We need 60,000 a year of a small slide, two for each switch. It holds a steel roller against a cam and passes a spring's force to it. Distances run from the roller's centre at rest; "out" is away from the cam.

- **Roller:** 6 mm across and 4.4 mm wide, with 2.2 mm journals, 11 mm long overall. It must turn freely and go in without tools.
- **Cam:** its 4.4 mm thick edge passes on the roller's mid-plane, and its flanks also push sideways. A fixed boss stands 3.4 mm in front of the centre.
- **Channel:** greased acetal, 12.6 mm wide, from 6.6 mm below the mid-plane to 6.8 mm above. Its full width ends 26 mm out.
- **Travel:** 6.7 mm out, with a sudden return.
- **Spring:** 9.5 mm outside, with its far end fixed 30.6 mm out. It gives 46 N at 25.4 mm long and 93 N at 18.7 mm.

Room along the channel is the difficulty. The spring needs 25.4 mm of the 30.6 mm behind the roller, which would leave about 5 mm for a guide. So the pawl is a cup round the spring: the seat lies 5.2 mm out and the walls run on to 18.5 mm. That makes a guide 21.3 mm long and 12.4 mm wide at the nose, which resists tilting when the cam pushes sideways. At full travel its tail is still 0.8 mm short of the channel's end.

It is injection moulded in PA6, a different plastic from the acetal that it slides on. Fork and cup draw in opposite directions along the travel.

The nose is split by a 5.1 mm gap, which lets the cam's edge through. Slots of 2.3 mm take the journals and are open at the front, so the roller drops in and the spring keeps it there. Behind each journal 4.1 mm of solid plastic carries the load to the spring's seat. The pressure is about 93 / (2 × 3.0 × 2.2) = 7 MPa.

The part in build123d (millimetres):

```python
"""Detent pawl."""

from math import radians, tan
from build123d import *

DRAFT = 1
FINE = 0.6
PLAY = 0.3
CUT = Mode.SUBTRACT
ROLLER_D = 6
ROLLER_W = 4.4
JOURNAL_D = 2.2
ROLLER_Y = 11.38
PAWL_W, PAWL_H, PAWL_NOSE, PAWL_SEAT, PAWL_TAIL, CHANNEL_END = 12.4, 13, 2.8, 5.2, 18.5, 42
DETENT_SPRING = (1.4, 9.5, 9, 32, CHANNEL_END - ROLLER_Y - PAWL_SEAT)


def level(z):
    return Plane.XY.offset(z)


def peg(d, start, end, draft=DRAFT, mode=Mode.ADD):
    """A round boss or hole along z at the current locations: d across at start, drafted toward end."""
    length = abs(end - start)
    root = Plane((0, 0, start), z_dir=(0, 0, end - start))
    tip = d / 2 - length * tan(radians(draft))
    add(Solid.make_cone(d / 2, tip, length, root) if draft else Solid.make_cylinder(d / 2, length, root), mode=mode)


def drafted(amount, draft=DRAFT, mode=Mode.ADD):
    """Extrudes the last sketch along z and drafts its sides."""
    pull = Axis((0, 0, 0), (0, 0, amount))
    solids = []
    for prism in extrude(amount=abs(amount), dir=pull.direction, mode=Mode.PRIVATE).solids():
        root, *sides, _ = prism.faces().sort_by(pull)
        solids.append(prism.draft(sides, Plane(root.center(), z_dir=pull.direction), draft))
    add(solids, mode=mode)


def pawl_fork():
    """The room for the roller, the cam's rim and the roller's journals"""
    with BuildPart() as room:
        with BuildSketch(level(-PAWL_NOSE)):
            Rectangle(PAWL_W + 0.4, ROLLER_W + 0.7)
        drafted(PAWL_NOSE + ROLLER_D / 2 + PLAY, FINE)
        with BuildSketch(Plane.XZ):
            SlotCenterPoint((0, -PAWL_NOSE), (0, -0.05), JOURNAL_D + 0.1)
        extrude(amount=PAWL_H / 2 + 0.1, both=True)
    return room.part


with BuildPart() as pawl:
    with BuildSketch(level(-PAWL_NOSE)):
        RectangleRounded(PAWL_W, PAWL_H, 1.5)
    drafted(PAWL_NOSE + PAWL_TAIL, FINE)
    add(pawl_fork(), mode=CUT)
    peg(DETENT_SPRING[1] + 0.2, PAWL_SEAT, PAWL_TAIL, -FINE, CUT)

result = pawl.part
```
